In a laboratory tester a vertical rod slides in a guide tube and carries a load far in front of it. This part holds the tube to the drive's upright plate.

Datum: x = 0 and y = 0 on the rod's axis, z = 0 on the part's underside, level with the tube's lower end.

- Tube: a spigot of 25.96 mm diameter, 14 mm long, under a flange of 46 mm diameter with four M4 screws on a 36 mm circle, at 45° to the axes. The screws reach 10 mm below the flange.
- Plate: face at x = 47, with a rebate 1 mm deep from a shoulder at z = 0 to the plate's top edge at z = 14. M5 screws come through at y = -20, 0 and 20, z = 7, and reach 10.7 mm past the rebate's floor.
- Load: 10 N acting 205 mm in front of the rod, so 2 N m about the x axis.
- The tube must stand square without adjustment.
- 600 a year.

Squareness decides the process: the top face, the tube's seat and the edge that meets the plate are cut in one set-up from 6061-T6 flat bar, so the flange lands square to its bore and to the plate. The rebate's shoulder is only 1 mm deep, so that edge alone keeps the tube from leaning toward the plate or away from it. The underside is then faced to 14 mm, the rebate's height.

The 26 mm bore runs right through and takes the spigot with 0.04 mm of play; a 0.4 mm lead helps it in. The spigot centres the tube; the flange, clamped by the four M4 screws, carries the tilting moment.

At the plate, the 60 mm wide edge sits 1 mm deep in the rebate. The shoulder below sets it level and carries its front end; three screws hold the rear end against the 2 N m. Their M5 threads are 13 mm deep and leave 4.5 mm of metal on each side. The free end lies 24 mm beyond the rod's axis, just past the 23 mm radius of the tube's flange, which is therefore supported all round.

CAD program (build123d, mm):

```python
"""Shelf."""

import math
from build123d import *

BORE_LEAD = 0.4
TUBE_D = 26
TUBE_PCD = 36
TUBE_SCREWS = [(TUBE_PCD / 2 * math.cos(math.radians(a)), TUBE_PCD / 2 * math.sin(math.radians(a))) for a in (45, 135, 225, 315)]
PLATE_X = 47
REBATE, PLATE_TOE = 1, -24  # depth of the plate's rebate, in which the shelf lies against a shoulder; x of the free end
SHELF_T = 14
SHELF_W = 60
SHELF_SCREWS = (-20, 0, 20)
EDGE_THREAD, EDGE_R = 13, 3  # depth of the M5 threads; radius of the free corners
PITCH = {2: 0.4, 3: 0.5, 4: 0.7, 5: 0.8, 6: 1}
X = Vector(1, 0, 0)
Y = Vector(0, 1, 0)


def at(origin, z_dir, x_dir=None):
    """A place whose z points along z_dir."""
    return Plane(origin, x_dir=x_dir or (Y if abs(Vector(z_dir).X) > 0.5 else X), z_dir=z_dir).location


def outline(plane, points, radii=()):
    """A closed outline; radii: (corner, radius) pairs."""
    with BuildSketch() as sketch:
        Polygon(*points, align=None)
        for corner, radius in radii:
            fillet(sketch.vertices().sort_by_distance(Vector(*corner))[0], radius)
    return plane * sketch.sketch


def block(x, y, z):
    """A box between two values on each axis."""
    return Solid.make_box(*(abs(b - a) for a, b in (x, y, z)), Plane((min(x), min(y), min(z))))


def tapped(d, depth):
    """A blind tapped hole down from z = 0, drilled three pitches deeper."""
    core, deep = (d - PITCH[d]) / 2, depth + 3 * PITCH[d]
    with BuildPart() as hole:
        revolve(outline(Plane.XZ, [(0, 0), (0, -deep - 0.6 * core), (core, -deep), (core, -depth), (d / 2, -depth), (d / 2, 0)]), Axis.Z)
    return hole.part


def edge_screwed(span, t, screws):
    """A flat piece on z = 0 whose edge is screwed into a rebate of the drive plate."""
    with BuildPart() as piece:
        add(block((PLATE_TOE, PLATE_X + REBATE), span, (0, t)))
        fillet(piece.edges().filter_by(Axis.Z).group_by(Axis.X)[0], EDGE_R)
        with Locations(*[at((PLATE_X + REBATE, y, t / 2), X) for y in screws]):
            add(tapped(5, EDGE_THREAD), mode=Mode.SUBTRACT)
    return piece.part


plain = edge_screwed((-SHELF_W / 2, SHELF_W / 2), SHELF_T, SHELF_SCREWS)
with BuildPart() as shelf:
    add(plain)
    with Locations((0, 0, SHELF_T)):
        CounterSinkHole(TUBE_D / 2, TUBE_D / 2 + BORE_LEAD, SHELF_T, 90)
    with Locations(*TUBE_SCREWS):
        Hole(2)

result = shelf.part
```
